A charging cable enters the robot through a recess in its front wall. Roof, back and floor of the recess are one bent steel strip, 1.5 thick and 122 wide. Both sides are still open. Design a side that serves left and right.

Measured from the wall's inner face and the lower edge of its opening:

- roof strip: outer face 276.5 up
- floor strip: outer face 1.5 below the edge at the mouth, rising 5 toward the back so that rain runs out
- back strip: outer face 100 deep
- a bracket inside the recess also joins the side; it holds the cable, 10.5 kg.

The joints must keep rain out of the cabinet for good. They can be reached from outside the recess. 400 a year.

Joints that must stay tight for good are best welded all round, so I use DC01 steel, 1.5 mm like the strip; equal thicknesses heat evenly.

The side is a plain laser-cut rectangle of 103 x 284. It starts against the wall and stands 3 mm proud of the strip's outer faces at roof, back and mouth end of the floor. That ledge gives a fillet weld its second leg, and it forgives a strip that is bent slightly out of size.

I don't cut the lower edge to the floor's slope. Toward the back the ledge simply grows to 8 mm there, which harms nothing and keeps the blank square. With no slope and no holes there is no left or right hand.

The cable's hundred newtons or so pass through the bracket's weld in the plane of the sheet.

CAD program (FreeCAD, mm):

```python
"""Pocket cheek. A side of the pocket, seal-welded all round."""

import FreeCAD as App
import Part
from FreeCAD import Vector

SKIN = 1.5
POCKET_Z = (1070, 1345)
POCKET_DEPTH = 100
CHEEK_LAP = 3

cheek = Part.makeBox(
    POCKET_DEPTH + CHEEK_LAP,
    POCKET_Z[1] - POCKET_Z[0] + 2 * (SKIN + CHEEK_LAP),
    SKIN,
    Vector(0, -SKIN - CHEEK_LAP, 0),
)

result = cheek
Part.show(result)
```
